A parallel gripper holds steel parts by friction between two changeable gripping pieces, one at the end of each finger. 100 pieces a year, plus spares.

- Seat: a pocket open at the finger's end face, 14 mm wide and 9 mm deep, with 2.1 mm corner radii inside and 2.5 mm rounds at its mouth. One M3 screw comes from behind the seat, 4.5 mm from the end face.
- The finger is 22 mm high.
- The gripping surface must lie 5 mm inward from the seat, centred 6.5 mm ahead of the finger's end.
- The part reaches back to 2 mm behind the finger's end, and only the gripping surface may touch it.
- Nothing may stand more than 11 mm ahead of the finger.
- Force on the surface: 230 N in work, 1,100 N at stall, pushing toward the seat's side.
- Parts may be slightly oily and arrive a little off centre.

This is the wear part, so it should be small, hard at the grip and held by one screw. I mill it from 42CrMo4 flat bar. The hook is hardened, and the thread stays soft.

The plate is 3.5 mm thick, with a hook 1.5 mm proud at its front. Behind the hook, the part's side has 1.5 mm of air. Two grooves, 0.5 mm deep, give the hook edges that bite through oil, and a 1 mm bevel leads the part in.

Ahead of the finger the plate widens to 22 mm, for the longest gripping line the finger allows. The shank is 13.95 mm wide, so the pocket locates it with 0.05 mm of play.

At the finger's end, 1,100 N × 6.5 mm on a 13.95 × 3.5 mm neck gives 250 MPa, eased by a 2.1 mm radius on each side. The M3 screw, 4.5 mm behind, is then pulled with 1.6 kN and must be a high-strength one.

The model, in OpenSCAD:

```openscad
// Tip insert.
//
// The origin lies on the seat, in the middle of the pocket's inner end, 9 mm behind the finger's end.
// -Z points ahead, out of the finger, and -X inward, the way the gripping surface looks.

$fn = 96;

FINGER_H = 22;
REBATE_L = 9;
TIP_SCREW = 4.5;
TIP_SCREW_D = 3;
TIP_SHANK = 14;
TIP_PLAY = 0.05;
INNER_R = 2.1;
OUTER_R = 2.5;
TIP_L = 18;
TIP_T = 3.5;
TIP_TOP = -0.3;
HOOK_L = 4;
HOOK_H = 1.5;
TIP_LEAD = 1;
SERRATION = 0.5;
SERRATION_PITCH = 1.2;
eps = 0.01;

HOOK_X = -TIP_T - HOOK_H;
SERRATIONS = [for (way = [1, -1]) (HOOK_L + TIP_LEAD + way * SERRATION_PITCH) / 2 - TIP_L];
TIP_OUTLINE = [
    [0, 0], [-TIP_T, 0], [-TIP_T, HOOK_L - TIP_L], [HOOK_X, HOOK_L - TIP_L],
    for (z = SERRATIONS) each [[HOOK_X, z + SERRATION], [HOOK_X + SERRATION, z], [HOOK_X, z - SERRATION]],
    [HOOK_X, TIP_LEAD - TIP_L], [HOOK_X + TIP_LEAD, -TIP_L], [-TIP_LEAD, -TIP_L], [0, TIP_LEAD - TIP_L]
];

// The shank with its rounded end, filleted into the full-width head
module tip_plan() {
    shank = TIP_SHANK - TIP_PLAY;
    offset(r = -INNER_R) offset(delta = INNER_R) union() {
        translate([-FINGER_H / 2, -TIP_L - eps])
            square([FINGER_H, TIP_L - REBATE_L + eps]);
        offset(r = OUTER_R) offset(delta = -OUTER_R)
            translate([-shank / 2, -TIP_L])
                square([shank, TIP_L + TIP_TOP]);
    }
}

module tip() {
    difference() {
        intersection() {
            rotate([90, 0, 0])
                linear_extrude(FINGER_H + 2 * eps, center = true)
                    polygon(TIP_OUTLINE);
            translate([HOOK_X - eps, 0, 0])
                rotate([90, 0, 90])
                    linear_extrude(-HOOK_X + 2 * eps)
                        tip_plan();
        }
        // screw
        translate([-TIP_T - eps, 0, -TIP_SCREW])
            rotate([0, 90, 0])
                cylinder(d = TIP_SCREW_D, h = TIP_T + 2 * eps);
    }
}

tip();
```
